Before silicon steel strip enters the feeder of a core winding machine, two upright pins guide its edges. Design the bar that supports the strip there and holds the pins.

Datum: the table's top, the strip's middle and the feeder's rear end.
- The strip runs 60 mm above the table. It is 8 to 50 mm wide and 0.20 to 0.35 mm thick.
- Pins: 16 mm in diameter and 8 mm high, one at each edge. Each is held by an M6 x 20 screw from above and a square nut, 10 x 10 x 5 mm. They are set by hand to any strip width and must stand 6 mm above the strip's underside. The strip's edge may not slip under them.
- Motion: the strip slides over at up to 1.36 m/s (π x 130 mm x 200 rpm).
- Room: 108 mm behind the feeder. Levers pass 60.5 mm to each side of the middle.
- Table: steel, 19.05 mm thick.
- Demand: 30 a year.

Strip rubs on this bar all day, and its pins must move with the strip's width. So the bar is C45, milled, then hardened on top. It is oiled, not painted, since the strip would scrape paint off.

It is 60 mm high, which brings its top level with the strip, and 28 mm wide. At 120 mm long it stays 0.5 mm clear of the levers.

A groove 16.2 mm wide and 2 mm deep runs along the top. The pins stand in it, so their lower ends lie below the strip and its edge finds no gap to slip into. Their 8 mm height leaves the 6 mm asked for.

Under the groove is a T-slot. Its 6.6 mm neck passes the screws, and its 10.5 mm lower part keeps the nuts from turning. It is open at both ends, where the nuts go in, and lets the pins be set to any width.

Two M8 screws hold the bar from below the table.

The four long edges on top, the two outer ones and the groove's, are rounded to 1 mm before the bar is hardened. Sharp ones would scrape the strip and catch its tip. Below the rounding, 1 mm of the groove's walls stays straight beside the pins.

The model, in CadQuery:

```python
"""Pin bar. y = 0 is the feeder's front face; its rear end, the brief's datum, is at y = 286."""

import cadquery as cq

PITCH = {3: 0.5, 4: 0.7, 5: 0.8, 6: 1, 8: 1.25, 10: 1.5, 12: 1.75, 16: 2, 20: 2.5}
CLEARANCE = {3: 3.4, 4: 4.5, 5: 5.5, 6: 6.6, 8: 9, 10: 11, 12: 13.5, 16: 17.5, 20: 22}

PL19 = 19.05
PASS = 60  # strip above the feed table
FEED_W = 120
PIN_BAR_Y = 305
PIN_BAR_L = 28
GUIDE_PIN_D = 16
PIN_SLOT = ((GUIDE_PIN_D + 0.2, 2), (CLEARANCE[6], 8), (10.5, 15))  # widths and depths: pin, screw, square nut M6
TOP_EDGE_R = 1  # on the edges that the strip slides across
SCREW_D = 8
SCREW_LENGTH = 30
SCREW_SPOTS = [(-40, 0), (40, 0)]

base = cq.Workplane("XY", origin=(0, PIN_BAR_Y, 0))
body = base.box(FEED_W, PIN_BAR_L, PASS, centered=(True, True, False))

above = 0
for width, depth in PIN_SLOT:
    slot = (
        cq.Workplane("XY", origin=(0, PIN_BAR_Y, PASS - depth))
        .box(FEED_W, width, depth - above, centered=(True, True, False))
    )
    body = body.cut(slot)
    above = depth

# The outer edges on top and the groove's, rounded before hardening
body = body.faces(">Z").edges("|X").fillet(TOP_EDGE_R)

# Tapped holes, blind with the tap drill's run-out
pitch = PITCH[SCREW_D]
tap_depth = SCREW_LENGTH + 2 * pitch - PL19
drill_d = round(SCREW_D - pitch + 0.01, 1)
threads = base.pushPoints(SCREW_SPOTS).circle(SCREW_D / 2).extrude(tap_depth)
drills = base.pushPoints(SCREW_SPOTS).circle(drill_d / 2).extrude(tap_depth + 2 * pitch)

result = body.cut(threads).cut(drills)
```
